A pool hose pushes onto this piece, which turns freely on top of the cleaner so that the hose doesn't wind up. Heights are from the flat face of the bearing ring on which it turns.
- Ring: 49.8 mm outside, with a centring rim of 35.6 mm diameter, 3 mm high.
- A union nut surrounds it: 47.5 mm inside, with a lip of 43.2 mm bore whose underside is at 3.1 mm. The nut ends at 7.5 mm and must slip on over the hose end.
- Hose cuff: soft, 38 mm bore, pushed on by hand.
- Pull along the hose: 60 N.
- Flow 6 m³/h, at no more than 3 m/s.
- Suction inside draws the piece onto the ring, which should seal.
- Sun, chlorine. 30,000 a year.

The cuff is soft and its bore varies a little, so the hose end is a taper: 39.4 mm at the root, 37.6 mm at the tip, passing through 38 mm. The cuff stretches up to 4% and grips. I expect it to hold more than 60 N, but that needs a pull test.

Below the taper is a 41.2 mm step with two round beads. At 42.6 mm these are the widest part above the flange, so the nut's 43.2 mm lip still slips over.

The flange is 46.6 mm across and 2.8 mm thick. It leaves about 0.4 mm under the lip, so the piece turns freely, and it laps the lip by 1.7 mm all round. A 60 N pull shears 360 mm² at the flange's root, at only 0.17 MPa. The 36.2 mm bore at the foot runs round the ring's rim with 0.3 mm a side.

At its narrowest the bore is 33.2 mm, so 6 m³/h runs at 1.9 m/s. It is moulded in ASA, for the sun.

The part in build123d (millimetres):

```python
"""Hose spigot."""

from build123d import *

WALL = 2.5
NECK_TOP_U = 689.5
RING_T = 2
SPIGOT_FLANGE_R = 23.3
SPIGOT_FLANGE_T = 2.8
STEP_R, STEP_BEAD, STEP_BEAD_U, STEP_TOP_U = 20.6, 0.7, (707, 715), 719
ROOT_D, TIP_D, TIP_U = 39.4, 37.6, 740  # the taper passes through the bore of a cuff of 38 mm (1 1/2 inch) pool hose, and stretches it
FLANGE_U = NECK_TOP_U + RING_T


def spigot_bore():
    step, tip = STEP_TOP_U - FLANGE_U, TIP_U - FLANGE_U
    return [(TIP_D / 2 - 2.2, tip), (ROOT_D / 2 - WALL, step - 1), (STEP_R - WALL - 0.3, step - 5), (STEP_R - WALL, 0)]


step, tip = STEP_TOP_U - FLANGE_U, TIP_U - FLANGE_U
with BuildPart() as spigot:
    with BuildSketch(Plane.XZ):
        with BuildLine():
            Polyline(*spigot_bore(), (SPIGOT_FLANGE_R, 0), (SPIGOT_FLANGE_R, SPIGOT_FLANGE_T - 0.2), (STEP_R, SPIGOT_FLANGE_T), (STEP_R, step - 1), (ROOT_D / 2, step), (TIP_D / 2, tip - 0.8), (TIP_D / 2 - 0.8, tip), close=True)
        make_face()
        with Locations([(STEP_R + STEP_BEAD - 1.5, u - FLANGE_U) for u in STEP_BEAD_U]):
            Ellipse(1.5, 2.6)
    revolve(axis=Axis.Z)

result = spigot.part
```
